A steel portal is clad in 1.5 mm sheet. Between its main cross frames, light bars hold the sheets flat. Some bars lie across the top of a 400 mm wide steel beam, others hang below them on 40 mm square tubes. One design serves both places.

Measured from the cladding's mid-depth:
- The beam reaches from 70 mm in front to 330 mm behind. Beam and top sheets are 40 mm apart, and the bar fills that space.
- The sheets are screwed on at 60 and 480 mm to each side, and those under the hanging bars also at 542 mm, through 6.5 mm holes.
- The sheets bend away 557.5 mm to each side; the bar must not touch the bends.
- The hanging tubes meet the bar 525 mm to each side.
- Load: up to 200 N at the front tube.
- Indoors, painted with the portal.
- 600 a year.

The 40 mm between beam and sheet sets the height, so I use 40 x 40 mm box section in S235, sawn square. It welds straight to the beam and to the hanging tubes.

The length is 1,110 mm. That stops 2.5 mm short of each bend and leaves 13 mm beyond the outermost screw.

The wall is 4 mm because the sheets' screws thread directly into it: M5 at 0.8 mm pitch gets five turns, and no nuts are needed inside a closed tube. Six holes go through one wall only; the bars on top of the beam need just the inner four, as the top sheets have no screws at 542 mm. They are marked through the sheets once the bar is welded in, so welding distortion doesn't matter.

Strength is ample. The front end overhangs the beam, and 200 N at 455 mm gives 91 N m. Over a section modulus of 5,540 mm³ that is about 16 MPa, with roughly 0.3 mm of sag.

The part in build123d (millimetres):

```python
"""Stay bar."""

import math
from build123d import *

HOOP_L = 1110
STAY_BAR = (40, 40, 4)
HOOP_HOLES = (542, 480, 60)  # 542 for the covers' rims below, 480 and 60 for the soffits and for the covers' tops; marked through the sheets, drilled and tapped on the welded beam
MIDDLE = [(0, 0)]
ALONG_Y = Plane.ZX


def corners(w, h, at=(0, 0)):
    return [(at[0] + i * w / 2, at[1] + j * h / 2) for i, j in ((1, 1), (-1, 1), (-1, -1), (1, -1))]


def oblong(w, h, r, at=(0, 0)):
    return [(x, y, r) for x, y in corners(w - 2 * r, h - 2 * r, at)]


def outline(lobes, grow=0):
    """A closed line, anticlockwise, round circles (x, y, r) and along their tangents; a negative r is a hollow."""
    lobes = [(Vector(x, y), r + grow) for x, y, r in lobes]
    normals = []
    for (a, ra), (b, rb) in zip(lobes, lobes[1:] + lobes[:1]):
        way, lean = (b - a).normalized(), (ra - rb) / (b - a).length
        normals.append(way * lean + Vector(way.Y, -way.X) * math.sqrt(1 - lean * lean))
    edges = []
    for k, (c, r) in enumerate(lobes):
        come, go, (d, rd) = normals[k - 1], normals[k], lobes[(k + 1) % len(lobes)]
        edges += [Edge.make_tangent_arc(c + come * r, Vector(-come.Y, come.X), c + go * r), Edge.make_line(c + go * r, d + go * rd)]
    return Face(Wire(edges))


def slab(face, z0, z1, on=Plane.XY, mode=Mode.ADD):
    extrude(on.offset(z0) * face, amount=z1 - z0, dir=on.z_dir, mode=mode)


def rod(d, z0, z1, spots=MIDDLE, on=Plane.XY, mode=Mode.ADD):
    add([(on * Pos(x, y, min(z0, z1))) * Solid.make_cylinder(d / 2, abs(z1 - z0)) for x, y in spots], mode=mode)


def bore(d, z0, z1, spots=MIDDLE, on=Plane.XY):
    rod(d, z0, z1, spots, on, Mode.SUBTRACT)


def box_tube(size, z0, z1):
    w, h, wall = size
    slab(outline(oblong(w, h, 2 * wall)) - outline(oblong(w - 2 * wall, h - 2 * wall, wall)), z0, z1)


STAY_TAPS = [(way * y, 0) for y in HOOP_HOLES for way in (-1, 1)]

with BuildPart() as bar:
    box_tube(STAY_BAR, -HOOP_L / 2, HOOP_L / 2)
    bore(5, STAY_BAR[1] / 2 - 7, STAY_BAR[1] / 2, STAY_TAPS, ALONG_Y)

result = bar.part
```
